On a 160 kg tracked mower each track hangs outside a 4 mm side plate and tries to twist it. A member along the plate's inner face must carry that twist to the rear cross member. Heights are from the ground, lengths from the middle roller's axle.

- Rear cross member: front face 356 mm behind the axle, with a leg that starts at height 108 mm.
- The plate's front arm slopes down, from height 163 mm at 100 mm ahead of the axle to 148 mm at 300 mm ahead.
- Washers of the wheel axles reach up to height 111 mm on this face.
- The moving deck comes within 31 mm of the plate.
- A post 20 mm wide stands on the member, 80 mm behind the axle.
- Worst case: the whole machine on one track, whose middle is 74 mm outside the plate's inner face.
- Wet inside and out; 800 a year.

Twist calls for a closed section. A 40 × 20 × 2 mm rectangular tube in S235 stands upright against the plate: 20 mm deep leaves 11 mm to the deck, and its underside at 113 mm clears the axle washers by 2 mm.

The track's middle is 84 mm from the tube's centre, so the worst twist is 1,570 N × 84 mm = 132 N·m. With a mean enclosed area of 38 × 18 mm the shear is 132,000 / (2 × 684 × 2) = 48 MPa, even if the tube carries it alone.

It is 596 mm long. The rear end butts against the cross member and is welded to it along its three open sides, so that the twist can pass. The front end stops 240 mm ahead of the axle, about where the arm has fallen to the tube's height, and stays open so that water drains. Two square saw cuts are the only machining; stitch welds hold it to the plate.

CAD program (CadQuery, mm):

```python
"""Sill, drawn about its own middle, which lies 58 mm behind the axle at height 133 mm; +z points to the rear, +y up. Its front end stays open, and drains it"""

import cadquery as cq

PLATE = 4
TAIL_X = 360
BAR_H, BAR_W, BAR_WALL = 40, 20, 2  # one rectangular tube for the sills and the deck's ribs
SILL_X = (-240, TAIL_X - PLATE)
length = SILL_X[1] - SILL_X[0]

bore = (
    cq.Workplane("XY")
    .box(BAR_W - 2 * BAR_WALL, BAR_H - 2 * BAR_WALL, length)
    .edges("|Z")
    .fillet(BAR_WALL)
)

result = (
    cq.Workplane("XY")
    .box(BAR_W, BAR_H, length)
    .edges("|Z")
    .fillet(2 * BAR_WALL)
    .cut(bore)
)
```
